Behind the lens of a drone's tilting camera, this half closes the head and takes the drive. From the tilt axis (x left, y rearward, z up), it meets the front half at y 0 on an outline 12.7 mm in half width and 9.2 mm in half height; the front half's 3 mm screw posts reach back to y 5.2 at x 5.6, z ±3.4, and the camera module's back is at x −4.3, y −0.3. Both pivots are 4.4 mm, in bores beyond cheeks at x ±13.1. The camera's 0.8 mm lead leaves through the right pivot. A 2.2 mm spring, 5.4 mm long when fitted, stands in the left one against the cheek's wall at x 18, and presses the head against the right cheek with 2 N. A 1 mm wire hooks in from the left to x 10.6, on a crank of 4.6 mm at 35° above rearward, and turns the head 90° down with up to 20 N mm. Past the right cheek's face, fixed stops wait with one face at y 0, below z −2.8, and another at z 1.6, from y 1 to 6.6. Ground is 14.3 mm below the axis; 50,000 a year.

The head must not drive on past level or straight down, so a lug on the right side, below the axis, meets one stop at each end of the travel. It sits about 5.2 mm from the axis, where the servo's 20 N mm becomes 3.8 N, and it is 2.2 mm high and 1.6 mm thick.

The back is a half barrel of 9.2 mm radius, centred 3 mm behind the axis. That gives depth for the camera's lead, and this side rises as the lens turns down, so it stays clear of the ground.

It is an ABS moulding with 1.1 mm walls, parted on the tilt axis, and carries the other half of each trunnion. The wire's eye is 1.05 mm, close on the 1 mm wire to limit shake, and is formed by a small slide. A 2.6 mm post backs the camera module. The front half's screw posts enter flared sockets, and the screw heads sink into 3 mm wells.

The part in build123d (millimetres):

```python
"""Camera back."""

import math
from build123d import *

WALL = 1.5
DRAFT = 1  # outer walls
RIB_DRAFT = 0.6  # ribs, bosses and bores
SMALL_HOLE = 1.6
SMALL_WELL = 3
SMALL_BOSS = 3.2
BARREL_Y = 3  # the head's round back and the cheeks' round ends are centred so far behind the tilt axis: the face swings clear of the ground
HEAD = (12.7, 9.2, 2.4, 0.25)  # half width, half height, corner, bulge
FACE_Y = -7.8
HEAD_WALL = 1.1
PLATE_T = 1
LENS_X = -4.3
MODULE_L = 5.4
TRUNNION_D = 4.4
TRUNNION_BORE = 2.4
TRUNNION_END = 15.2
COLLAR_D, SPRING_SEAT = 6, 12.6  # a spring in the left trunnion presses the head's collar on the right bush, and 2.5 N mm of friction steady it
LUG_X, LUG_Z, LUG_W = 15, (-6.3, -4.1), 1.6  # it meets two ribs of the right cheek: level and straight down
HEAD_SCREWS, HEAD_SEAT = [(5.6, 3.4), (5.6, -3.4)], 6.7
CHEEK_IN = 13.1
CRANK = 4.6
CRANK_ANGLE = 35
LINK_EYE = 1.05
LINK_X = 15
LINK_END = 10.6
SIDES = (1, -1)
FRONT_VIEW = Plane((0, 0, 0), (1, 0, 0), (0, -1, 0))  # sketches in x and z; depth runs toward the nose
SIDE_VIEW = Plane.YZ


def lean(height, angle=DRAFT):
    return abs(height) * math.tan(math.radians(angle))


def polar(radius, angle):
    return radius * math.cos(math.radians(angle)), radius * math.sin(math.radians(angle))


def rect(x0, x1, y0, y1, r=0):
    return [(x0, y0, r), (x1, y0, r), (x1, y1, r), (x0, y1, r)]


def outline(corners, grow=0, plane=Plane.XY):
    """A sketch through corners (x, y) or (x, y, radius), moved outward by grow."""
    if sum(a[0] * b[1] - a[1] * b[0] for a, b in zip(corners, corners[1:] + corners[:1])) < 0:
        corners = corners[::-1]
    points, arcs, ends = [Vector(*c[:2]) for c in corners], [], []
    for k, corner in enumerate(corners):
        a, b = (points[k] - points[k - 1]).normalized(), (points[(k + 1) % len(points)] - points[k]).normalized()
        turn = math.atan2(a.cross(b).Z, a.dot(b))
        tip = points[k] + Vector(a.Y + b.Y, -a.X - b.X) * (grow / (1 + a.dot(b)))
        radius = max(corner[2] + (grow if turn > 0 else -grow), 0.2) if corner[2:] and corner[2] else 0
        reach = radius * abs(math.tan(turn / 2))
        ends.append((tip - a * reach, tip + b * reach))
        arcs.append([Edge.make_tangent_arc(ends[k][0], a, ends[k][1])] if radius else [])
    edges = [e for k in range(len(points)) for e in (Edge.make_line(ends[k - 1][1], ends[k][0]), *arcs[k])]
    return plane * Face(Wire(edges))


class Prism(BasePartObject):
    """An outline drawn at z0 and extruded to z1, narrowing by its draft."""

    def __init__(self, corners, z0, z1, draft=RIB_DRAFT, grow=0, plane=Plane.XY, mode=Mode.ADD):
        ends = [outline(corners, g, plane.offset(z)).outer_wire() for g, z in ((grow, z0), (grow - lean(z1 - z0, draft), z1))]
        super().__init__(Solid.make_loft(ends, ruled=True), mode=mode)


class Peg(BasePartObject):
    """A round boss or core pin, of diameter d at z0, that narrows by its draft toward z1."""

    def __init__(self, d, z0, z1, draft=RIB_DRAFT, plane=Plane.XY, mode=Mode.ADD):
        foot, height = Plane(plane.offset(z0).origin, plane.x_dir, plane.z_dir * (1 if z1 > z0 else -1)), abs(z1 - z0)
        solid = Solid.make_cone(d / 2, d / 2 - lean(height, draft), height, foot) if draft else Solid.make_cylinder(d / 2, height, foot)
        super().__init__(solid, mode=mode)


def cushion(half_w, half_h, corner, bulge):
    """A rounded oblong whose four sides bow outward."""
    x, z = half_w - bulge, half_h - bulge
    side, top = 0.32 * z * z / bulge, 0.32 * x * x / bulge
    return [(half_w + 0.25 * bulge, 0, side), (x, z, corner), (0, half_h + 0.25 * bulge, top), (-x, z, corner),
            (-half_w - 0.25 * bulge, 0, side), (-x, -z, corner), (0, -half_h - 0.25 * bulge, top), (x, -z, corner)]


def head_barrel(wall=0.0):
    """The back half's outer form, straight from the seam and then round; with a wall, its room."""
    with BuildPart() as form:
        Prism(cushion(*HEAD), 0, -BARREL_Y, DRAFT, -wall, FRONT_VIEW)
        with BuildSketch(FRONT_VIEW.offset(-BARREL_Y)):
            add(outline(cushion(*HEAD), -wall - lean(BARREL_Y)))
            Rectangle(40, 20, align=(Align.CENTER, Align.MIN), mode=Mode.INTERSECT)
        revolve(axis=Axis((0, BARREL_Y, 0), (-1, 0, 0)), revolution_arc=180)
    return form.part


def trunnions(way):
    """Half of each trunnion, and of the collar on the right one."""
    with BuildPart() as halves:
        for side in SIDES:
            Peg(TRUNNION_D, side * (HEAD[0] - HEAD_WALL / 2), side * TRUNNION_END, 0, SIDE_VIEW)
        Peg(COLLAR_D, HEAD_WALL - HEAD[0], -CHEEK_IN, 0, SIDE_VIEW)
        Prism(rect(-20, 20, 0, way * 5), -5, 5, 0, mode=Mode.INTERSECT)
    return halves.part


def trunnion_bores():
    """The camera's lead runs through the right trunnion; the left one is blind, and seats the spring."""
    with BuildPart() as bores:
        Peg(TRUNNION_BORE, 2 * HEAD_WALL - HEAD[0], -TRUNNION_END, 0, SIDE_VIEW)
        Peg(TRUNNION_BORE, SPRING_SEAT, TRUNNION_END, 0, SIDE_VIEW)
    return bores.part


CRANK_PIN = polar(CRANK, CRANK_ANGLE)

with BuildPart() as fittings:
    with Locations(*((x, 0, z) for x, z in HEAD_SCREWS)):
        Peg(SMALL_WELL + 2.2, WALL + 0.8 - HEAD_SEAT, -15, -RIB_DRAFT, FRONT_VIEW)
    add(head_barrel(HEAD_WALL / 2), mode=Mode.INTERSECT)
with BuildPart() as half:
    add(head_barrel())
    add(trunnions(1))
    Prism(rect(-LUG_X, 1 - HEAD[0], *LUG_Z), 0, -LUG_W, DRAFT, 0, FRONT_VIEW)
    add(head_barrel(HEAD_WALL), mode=Mode.SUBTRACT)
    add(trunnion_bores(), mode=Mode.SUBTRACT)
    add(fittings.part)
    with Locations((LENS_X, 0, 0)):  # it backs the camera module
        Peg(2.6, -BARREL_Y - HEAD[1] + HEAD_WALL / 2, -(FACE_Y + PLATE_T + HEAD_WALL + MODULE_L), plane=FRONT_VIEW)
    with Locations(*((x, 0, z) for x, z in HEAD_SCREWS)):
        Peg(SMALL_WELL, -HEAD_SEAT, -15, -RIB_DRAFT, FRONT_VIEW, Mode.SUBTRACT)
        Peg(SMALL_HOLE, -HEAD_SEAT, 0, 0, FRONT_VIEW, Mode.SUBTRACT)
        Peg(SMALL_BOSS - 0.1, WALL - HEAD_SEAT, 0, -10, FRONT_VIEW, Mode.SUBTRACT)
    with Locations((0, *CRANK_PIN)):
        Peg(LINK_EYE, LINK_END, LINK_X, 0, SIDE_VIEW, Mode.SUBTRACT)

result = half.part
```
